- Job: when a robot stalls on its grid, it is lifted by one pin on top. This part spreads the pin's pull to the ends of the top deck.
- Deck: 3 mm sheet, too weak to take the pull in its middle. Its end flanges, inner faces 664 apart with 4 mm bend radii, are screwed to the posts.
- Datum: middle of the deck's underside.
- Pin: M16 thread, down through the middle, with a nut 24 across flats beneath.
- Deck holes for M5 screws from above: 312 to each side, along the line between the flanges.
- Load: 1,520 N upward at the pin, the laden robot's weight.
- Room: 108 wide between two openings beside the pin; 43 deep, above cables.
- Indoors. 400 pieces a year.

This is a beam pulled up in its middle and held down at its ends: 1,520 N × 650 mm / 4 = 247 N m.

A stock channel in 6061-T6, 50 by 35 by 5 mm, carries it. With the pin's hole taken out of the web, the section has about 55,800 mm⁴, and the legs' edges see 247,000 × 21.3 / 55,800 = 94 MPa. The alloy yields near 275.

The web lies flat against the deck and the legs point down. The nut then sits between the legs, 40 mm apart, and bears on the web. The cables below keep 8 mm.

The length of 650 mm brings each end within 7 mm of a flange, clear of the bend radius, so the load enters the deck right beside its support.

The work is a saw cut, one 16.5 mm hole and two M5 threads. Those two screws only hold the beam in place, since the pull presses it against the deck.

The model, in FreeCAD:

```python
"""Recovery beam."""

import FreeCAD as App
import Part
from FreeCAD import Vector

NZ = Vector(0, 0, -1)
BOTH = (1, -1)
CLEAR = {3: 3.4, 4: 4.5, 5: 5.5, 6: 6.6, 8: 9.0, 16: 16.5}


def mirrored(half):
    """A symmetric outline from the corners of its +x half."""
    return [*half, *((-c[0], *c[1:]) for c in reversed(half))]


BEAM, BEAM_LENGTH, BEAM_SCREW = (50, 35, 5), 650, 312  # takes the recovery pin's load to the flanges on the posts

RECOVERY_BEAM_HOLES = [(Vector(0, 0, 0), CLEAR[16]), *((Vector(0, s * BEAM_SCREW, 0), 5) for s in BOTH)]
BEAM_SECTION = mirrored([(BEAM[0] / 2 - BEAM[2], -BEAM[2]), (BEAM[0] / 2 - BEAM[2], -BEAM[1]), (BEAM[0] / 2, -BEAM[1]), (BEAM[0] / 2, 0)])

corners = [Vector(x, -BEAM_LENGTH / 2, z) for x, z in BEAM_SECTION]
section = Part.Face(Part.makePolygon([*corners, corners[0]]))
beam = section.extrude(Vector(0, BEAM_LENGTH, 0))
beam = beam.cut([Part.makeCylinder(d / 2, BEAM[2], at, NZ) for at, d in RECOVERY_BEAM_HOLES])

result = beam.removeSplitter()
Part.show(result)
```
